- Job: centres the return spring on the nose of a 14 mm hydraulic piston, and keeps the front cup from sliding forwards off its stem.
- Piston: 8 mm stem, then a shoulder (the datum) and a 6 mm nose that runs on for 13 mm. The nose's end must stay free to touch the bore's floor.
- Cup: just behind the shoulder. Its outer lip works against the bore, and returning fluid has to flow past that lip.
- Spring: 12 mm outside, 1.1 mm wire, 14 N at rest and 32 N at full stroke.
- Always in DOT 4 brake fluid.
- Four hundred a year.

With 32 N at most on it, this can be a plain turned ring of 6061-T6. The spring holds it on the piston's shoulder, so it needs no clip or thread and slides on by a 6.1 mm hole.

Its flange is 1 mm thick and 11.5 mm across. That is wide enough to overlap the 8 mm stem and stop the cup, and to carry the spring's end coil. It also leaves a 1.25 mm ring open to the bore's wall, so returning fluid gets past the cup's outer lip.

A spigot of 9.7 mm fits the spring's 9.8 mm inside with 0.1 mm of play. Its front 2 mm taper to 8 mm, which leads the coil on during assembly. The whole seat is 4 mm long, so 9 mm of the piston's nose still stands out in front to end the stroke.

CAD program (OpenSCAD, mm):

```openscad
// Spring seat. The spring holds it on the piston's shoulder, where it keeps the cup in place; its taper leads into the coil.

$fn = 96;

nose_d = 6;
slip = 0.1;
seat_d = 11.5;
seat_t = 1;
seat_l = 4;
seat_taper_l = 2;
seat_tip_d = 8;
spring_d = 12;
spring_wire = 1.1;
spigot_d = spring_d - 2 * spring_wire - slip;

bore_d = nose_d + slip;

module seat() {
    rotate_extrude()
        polygon([
            [bore_d / 2, 0],
            [seat_d / 2, 0],
            [seat_d / 2, seat_t],
            [spigot_d / 2, seat_t],
            [spigot_d / 2, seat_l - seat_taper_l],
            [seat_tip_d / 2, seat_l],
            [bore_d / 2, seat_l],
        ]);
}

seat();
```
